Inside a robot's wrist end, the last wires come out of a tube on the axis and drop to plugs on a small round board. They need a fixed point, so that twisting of the wrist doesn't work the plugs loose.

What you have to hold on to is one standoff, 21 mm from the axis, with an M2.5 thread and its end 15 mm above the board. Tie the bundle about 9 mm from the axis, running outward, with a small cable tie up to 2.5 mm wide. Keep the axis itself clear, because the wires form a loop there. The pull is 5 N at most. The place is dry and closed. One for each arm, 600 a year.

A flat strip from the standoff toward the axis is enough. It is 5 mm wide and stops 4 mm short of the axis, which leaves the loop free.

The tie sits in a waist: two notches, each 0.7 mm deep and 3 mm long, centred 9 mm from the axis. They keep it from sliding along the strip, and a 2.5 mm tie fits between their ends. 

At the standoff the strip ends in a Ø7 eye with a 2.9 mm hole. The 5 N pull acts about 10 mm from the standoff's edge, so a 1 mm sheet sees 5 × 10 / (5 × 1² / 6) = 60 MPa there, well within what DC01 bears.

It is laser cut with no bends, its edges are tumbled so they can't cut the wires, and it is zinc plated.

The model, in CadQuery:

```python
"""Tie bracket."""

import cadquery as cq

THREADS = {2: (0.4, 1.6, 2.4), 2.5: (0.45, 2.05, 2.9), 3: (0.5, 2.5, 3.4), 4: (0.7, 3.3, 4.5), 5: (0.8, 4.2, 5.5), 6: (1, 5, 6.6)}
TIE_PLATE = 1
TIE_TAB = 5
END_BOARD_SCREW_R = 21
BRACKET_END, BRACKET_TIE, BRACKET_NOTCH = 4, 9, (1.4, 3)  # the tie lies in the bracket's waist

piece = (
    cq.Workplane("XY")
    .moveTo(0, BRACKET_END)
    .rect(TIE_TAB, END_BOARD_SCREW_R - BRACKET_END, centered=(True, False))
    .extrude(TIE_PLATE)
    .moveTo(0, END_BOARD_SCREW_R)
    .circle(3.5)
    .extrude(TIE_PLATE)
    .faces(">Z")
    .workplane(origin=(0, END_BOARD_SCREW_R, 0))
    .hole(THREADS[2.5][2])
    .faces(">Z")
    .workplane(origin=(0, 0, 0))
    .pushPoints([(side * TIE_TAB / 2, BRACKET_TIE) for side in (-1, 1)])
    .rect(*BRACKET_NOTCH)
    .cutThruAll()
)

result = piece
```
